Two plastic shells meet at a seam round a control box, and at three places a post behind the seam has to hold both. The datum is the seam on the shells' outer skin; depths are inward. The shells are 3 mm thick and fall away at 3 degrees to each side. Each has a 5.5 mm hole 24 mm from the seam. At the top post, each also has a 6.5 mm hole 12 mm to one side, by which it should hang while its screws are out. A 4 mm steel panel has its front face in the seam's plane, with two 5.5 mm holes 52 mm deep and 20 mm apart. Its edge is 38 mm deep at the two side posts, and 24 mm deep at the top one, in a notch 46 mm wide; head and radii must stay above it. The shells weigh about 2.5 kg each and may be stopped at 32 m/s², so 160 N in all. 360 posts are needed a year.

The post has to join a panel in the seam's plane to two shells that lean away from it. Its section is a T: a stem flat on the panel's rear face, and a head under both shells. The head is 70 mm across and 10 mm thick at its ridge. Its two faces fall at 3 degrees, so each shell lies flat and isn't bent by its screw.

The stem is 12 mm thick and 40 mm wide, with two M5 threads for the panel's screws. Radii of 9 mm lead into the head. The 160 N is small for this section even on one post.

The head has an M5 thread for each shell, and beside it a press-fit hole for a 6 mm pin. Pins are fitted only at the top, but all three posts are alike, so one jig and one stock item will do.

6061 mills easily, and is anodised.

CAD program (FreeCAD, mm):

```python
"""Catch post."""

import math
import FreeCAD as App
import Part
from FreeCAD import Vector

SMALL_PRESS = 0.015


def grid(first, second):
    return [(a, b) for a in first for b in second]


BOX_WALL = 3
BOX_DRAFT = 3
CATCH_SCREWS = grid((-24, 24), [0])
SHELL_PINS = grid((-24, 24), [12])
POST_HEAD, POST_STEM, POST_WIDE, POST_SCREWS = (70, 10), (12, 64), 40, grid((-10, 10), [-52])
PANEL = 4


def drill(shape, places, d, deep, direction):
    return shape.cut([Part.makeCylinder(d / 2, deep, place, direction) for place in places])


DRAFT = math.tan(math.radians(BOX_DRAFT))

half, ridge, back = POST_HEAD[0] / 2, -BOX_WALL, -BOX_WALL - POST_HEAD[1]
corners = [(0, ridge), (-half, ridge - half * DRAFT), (-half, back), (PANEL, back), (PANEL, -POST_STEM[1]),
           (PANEL + POST_STEM[0], -POST_STEM[1]), (PANEL + POST_STEM[0], back), (half, back), (half, ridge - half * DRAFT)]
points = [Vector(x, -POST_WIDE / 2, z) for x, z in corners]
post = Part.Face(Part.makePolygon(points + points[:1])).extrude(Vector(0, POST_WIDE, 0))

# The inside corners between head and stem
roots = [Vector(x, 0, back) for x in (PANEL, PANEL + POST_STEM[0])]
post = post.makeFillet(9, [e for e in post.Edges if any(e.CenterOfMass.distanceToPoint(r) < 0.01 for r in roots)])

post = drill(post, [Vector(x, y, 0) for x, y in CATCH_SCREWS], 5, 2 * POST_HEAD[1], Vector(0, 0, -1))
post = drill(post, [Vector(x, y, 0) for x, y in SHELL_PINS], 6 - SMALL_PRESS, 2 * POST_HEAD[1], Vector(0, 0, -1))
post = drill(post, [Vector(PANEL, y, z) for y, z in POST_SCREWS], 5, POST_STEM[0], Vector(1, 0, 0))

result = post.removeSplitter()
Part.show(result)
```
